A shallow drawer for combs and razors slides between the sides of an oak bathroom cabinet. This is its visible front, 200 a year.

- Cabinet opening: 276 wide, 64 high, its upper edge fixed. The drawer rests on the opening's floor.
- Drawer sides: 8 thick, 59 high, outer faces 274 apart. They start 5.2 behind the front's face. Each has an upright groove inside, 4 deep, from 9.9 to 15.1 behind that face.
- Drawer bottom: a 4 mm panel, 265.6 wide, its underside 5 above the lower edge and its front edge 10.2 behind the face.
- Knob: M4 stud reaching 22 behind the face, with an 0.8 washer and a 5 mm nut.
- A hand may pull the knob with 100 N.
- Expect the wood to swell in steam.

The knob's pull should reach the sides through wood, not glue alone. So each end is routed as a lock joint in three 5 mm layers: a lip that covers the side's end, a slot that takes it, and a tongue that hooks 3.8 mm into the side's groove. At 50 N a side, the 4.7 mm of side wood ahead of the groove sees 50 / (4.7 x 59) = 0.2 MPa in shear.

Those layers make the front 15 thick, which also lets the 22 mm stud pass the washer and nut by 1.2 mm.

It is oak to match the cabinet, 274 x 62, with the grain lengthwise. That leaves 1 mm at each side and 2 mm above, because the wood swells across its grain, upward. A groove 4.2 high across the rear layer takes the bottom panel. The knob's hole is 4.5 across, in the middle. All grooves run through, so saw and router do the work; the front is then oiled, with glue faces bare.

The part in OpenSCAD (millimetres):

```openscad
// Drawer front.

$fn = 96;

WIDTH = 298;
BOARD = 11;
INNER = WIDTH - 2 * BOARD;
DRAWER_ROOM = 64;
FIT = 0.2;  // play of a glued joint
PLY = 4;
DRAWER_PLAY = 1;
DRAWER_HEADROOM = 2;  // the wood swells upward, across its grain
DRAWER_W = INNER - 2 * DRAWER_PLAY;
DRAWER_H = DRAWER_ROOM - DRAWER_HEADROOM;
DRAWER_T = 8;
LOCK = 5;  // lip, slot and tongue of the front's lock joint
GROOVE_DEEP = 4;
FRONT_T = 3 * LOCK;
DRAWER_IN = DRAWER_W - 2 * DRAWER_T;
TONGUED_L = DRAWER_IN + 2 * (GROOVE_DEEP - FIT);
FLOOR_Z = 5;
KNOB_HOLE = 4.5;

eps = 0.01;

module centred_x(size) {
    translate([-size[0] / 2, 0, 0])
        cube(size);
}

module lip() {
    centred_x([DRAWER_W, LOCK, DRAWER_H]);
}

// runs through the full thickness, so that it carries lip and tongue
module slot() {
    centred_x([DRAWER_IN, FRONT_T, DRAWER_H]);
}

module tongue() {
    translate([0, 2 * LOCK, 0])
        centred_x([TONGUED_L, LOCK, DRAWER_H]);
}

module floor_groove() {
    translate([0, 2 * LOCK, FLOOR_Z - FIT])
        centred_x([DRAWER_W, LOCK + eps, PLY + FIT]);
}

module knob_hole() {
    translate([0, -eps, DRAWER_H / 2])
        rotate([-90, 0, 0])
            cylinder(d = KNOB_HOLE, h = FRONT_T + 2 * eps);
}

difference() {
    union() {
        lip();
        slot();
        tongue();
    }
    floor_groove();
    knob_hole();
}
```
